- End plate of a hand folder's bed. It carries the pivots of leaf, clamp crank and clamping beam. Places are (y, h), rearward and up from the leaf's hinge axis.
- Hinge pin, M22 × 1.5, at (0, 0): 6.5 kN, acting 9 mm inside the inner face.
- Crank pivot, 20 mm shank, at (67, −55): 9.2 kN upward, 44 mm outside the inner face.
- Beam trunnion in a 24 mm bush at (272, 24.5): 6.5 kN rearward, 17 mm inside the inner face. It swings 19 degrees and is greased through an M6 nipple.
- Two stacked 80 mm bed tubes end on the inner face, y 37 to 117, h −11.5 to −171.5.
- A 35 mm square lifter tube lies on the inner face at y 140.
- The clamp's links pass 17 mm outside the inner face. A gas spring joint, 16 mm across, swings forward from (9, −70).
- Pivots at both bed ends must line up over 2,880 mm.
- Damp containers; 600 a year.

Three pivots have to keep their distances under load, so one plate holds them all. It is laser cut from S355. After the bed is welded and stress relieved, both cheeks are faced outside, then bored and tapped in line, because welding would pull finished holes out of line.

The finished 16 mm leaves 1 mm to the links and gives the hinge pin 16 mm of thread. The eye's 25 mm radius leaves 14 mm of steel round that thread.

Below the eye the front edge steps back to y 23, which clears the gas spring joint by 6 mm. The plate covers the upper tube and reaches 9.5 mm past the seam, so it ties both tubes together.

Behind the bed it tapers toward the trunnion. In the neck before the ear 6.5 kN × 47 mm = 306 N m acts on a depth of 53 mm, or 41 MPa of bending in the plate's plane. The load lies 25 mm from the middle of the plate's thickness, which adds up to 163 N m across the plate, or 72 MPa. With 8 MPa of tension the neck has up to 121 MPa, about a third of the yield strength of S355. The ear has 9 mm round the bush, with an M6 hole from above for the nipple.

The model, in OpenSCAD:

```openscad
// Cheek. Carries the hinge pin in its eye, the crank pivot, and the beam's trunnion in its ear.
// Its outer face, on which the pins seat, and these three holes are machined on the welded bed, in line with the other cheek's.

$fn = 96;

CORNER_R = 2;  // of pieces cut from plate
SEAT_D = 24;
NIPPLE_THREAD = 6;
CHEEK_T = 16;
EYE_R = 25;
EAR_R = 21;
CHEEK_FRONT = 23;
CHEEK_TOP_H = 2;
CHEEK_BOTTOM_H = -101;
CHEEK_HEEL = 132;
CHEEK_CORNER_H = -24;
CHEEK_BLEND_R = 18;
EYE_BLEND_R = 8;
BEAM_PIVOT = [272, 24.5];
CRANK_PIVOT = [67, -55];
PIVOT_THREAD = 20;
HINGE_THREAD = 22;
eps = 0.1;

ear_front = BEAM_PIVOT[0] - EAR_R;
rear = BEAM_PIVOT[0] + EAR_R;

function unit(v) = v / norm(v);

// Points of the arc of radius r that rounds corner p on the way from a to b.
function rounded(a, p, b, r, steps = 24) =
    let (u = unit(a - p),
         v = unit(b - p),
         half = acos(u * v) / 2,
         centre = p + unit(u + v) * r / sin(half),
         first = p + u * r / tan(half) - centre,
         start = atan2(first[1], first[0]),
         sweep = (cross(u, v) < 0 ? 1 : -1) * (180 - 2 * half))
    [for (i = [0 : steps])
        centre + r * [cos(start + sweep * i / steps), sin(start + sweep * i / steps)]];

module plate() {
    eye_bottom = [0, -EYE_R];
    throat = [CHEEK_FRONT, -EYE_R];
    toe = [CHEEK_FRONT, CHEEK_BOTTOM_H];
    heel = [CHEEK_HEEL, CHEEK_BOTTOM_H];
    rear_corner = [rear, CHEEK_CORNER_H];
    ear_rear = [rear, BEAM_PIVOT[1]];
    ear_side = [ear_front, BEAM_PIVOT[1]];
    ear_foot = [ear_front, CHEEK_TOP_H];
    top_front = [0, CHEEK_TOP_H];

    polygon(concat(
        [top_front, eye_bottom],
        rounded(eye_bottom, throat, toe, CHEEK_BLEND_R),
        rounded(throat, toe, heel, CORNER_R),
        [heel],
        rounded(heel, rear_corner, ear_rear, CORNER_R),
        [ear_rear, ear_side],
        rounded(ear_side, ear_foot, top_front, CHEEK_BLEND_R)
    ));
}

// Fills the corner between the eye and the top edge.
module eye_blend() {
    h = CHEEK_TOP_H + EYE_BLEND_R;
    x = sqrt(pow(EYE_R + EYE_BLEND_R, 2) - h * h);
    difference() {
        polygon([[0, 0], [x, 0], [x, h]]);
        translate([x, h]) circle(EYE_BLEND_R);
    }
}

module outline() {
    plate();
    circle(EYE_R);
    eye_blend();
    translate(BEAM_PIVOT) circle(EAR_R);
}

module cheek() {
    difference() {
        rotate([90, 0, 90])
            linear_extrude(CHEEK_T, center = true)
                difference() {
                    outline();
                    circle(d = HINGE_THREAD);
                    translate(CRANK_PIVOT) circle(d = PIVOT_THREAD);
                    translate(BEAM_PIVOT) circle(d = SEAT_D);
                }
        translate([0, BEAM_PIVOT[0], BEAM_PIVOT[1]])
            cylinder(d = NIPPLE_THREAD, h = EAR_R + eps);  // M6 for a DIN 71412 nipple
    }
}

cheek();
```
